In the hand lock of a robot tool changer, a short link pushes a bolt home. It joins two parallel 3.01 mm hardened pins, 13 mm apart, and works in slots 4.5 mm wide in both neighbours, greased. At the open end of the stroke a fixed screw shank of 3.95 mm stands beside it: the shank's centre is 2.2 mm off the line between the pins and 0.5 mm from mid-length. The other side passes close to a wall, so it should bulge no more than strength asks. The push is 1.2 kN in normal use and 2.7 kN when someone forces a blocked lock. The lock must last 5,000 changes, and 1,000 links are needed a year.

The fixed shank comes within 0.3 mm of the line between the pins, so a straight bar cannot work. The link is bowed: a hollow of 4.7 mm radius clears the shank by about 0.3 mm, and a flat back arc of 25 mm radius limits the bulge.

That leaves a waist of 4.1 × 4 mm whose centre is 2.2 mm off the line of force. At 2.7 kN it sees 2,700/16.5 = 164 MPa of compression and, reckoned as a straight bar, about 520 MPa of bending. The tight curve of the hollow raises the bending at its edge by up to a quarter, to about 650 MPa, so the peak is some 810 MPa. Hardened 420 stainless, which yields at about 1,300 MPa, carries this and also resists wear in the eyes.

The outline is flat, so it is laser-cut from 4 mm sheet, which needs no tool of its own. The eyes are drilled, then ground to 3.05 mm after hardening so that they run freely on the pins. Each eye has 1.7 mm of metal round it, and its edges are chamfered 0.3 mm.

The part in FreeCAD (millimetres):

```python
"""Link."""

import math
import FreeCAD as App
import Part
from FreeCAD import Vector

MOUTH = 0.3
LINK_L = 13
PIN_D = 3
RUN_PLAY = 0.05
LINK_W, LINK_T, LINK_EYE_D = 6.5, 4, PIN_D + RUN_PLAY
LINK_HOLLOW_R, LINK_BACK_R = 4.7, 25  # it is bowed: its hollow clears the fixed screw shank at the open end of the stroke, its back the wall on the other side


def link_corners():
    """Where the hollow and the back run into the eye at +x."""
    eye, r = Vector(LINK_L / 2, 0, 0), LINK_W / 2
    hollow = Vector(0, math.sqrt((LINK_HOLLOW_R + r) ** 2 - eye.x**2), 0)
    back = Vector(0, math.sqrt((LINK_BACK_R - r) ** 2 - eye.x**2), 0)
    return eye + (hollow - eye).normalize() * r, eye - (back - eye).normalize() * r


def arc_bottom(corner, r):
    """The lowest point of the arc of radius r that ends at the corner and its mirror image."""
    return Vector(0, corner.y + math.sqrt(r**2 - corner.x**2) - r, 0)


hollow, back = link_corners()
hollow_left, back_left = Vector(-hollow.x, hollow.y, 0), Vector(-back.x, back.y, 0)
end_x = (LINK_L + LINK_W) / 2
profile = Part.Wire([
    Part.Arc(hollow_left, arc_bottom(hollow, LINK_HOLLOW_R), hollow).toShape(),
    Part.Arc(hollow, Vector(end_x, 0, 0), back).toShape(),
    Part.Arc(back, arc_bottom(back, LINK_BACK_R), back_left).toShape(),
    Part.Arc(back_left, Vector(-end_x, 0, 0), hollow_left).toShape(),
])
link = Part.Face(profile).extrude(Vector(0, 0, LINK_T))
for x in (-LINK_L / 2, LINK_L / 2):
    link = link.cut(Part.makeCylinder(LINK_EYE_D / 2, LINK_T + 2, Vector(x, 0, -1)))

# the rims of the eyes are the only closed edges
link = link.makeChamfer(MOUTH, [e for e in link.Edges if len(e.Vertexes) == 1])

result = link
Part.show(result)
```
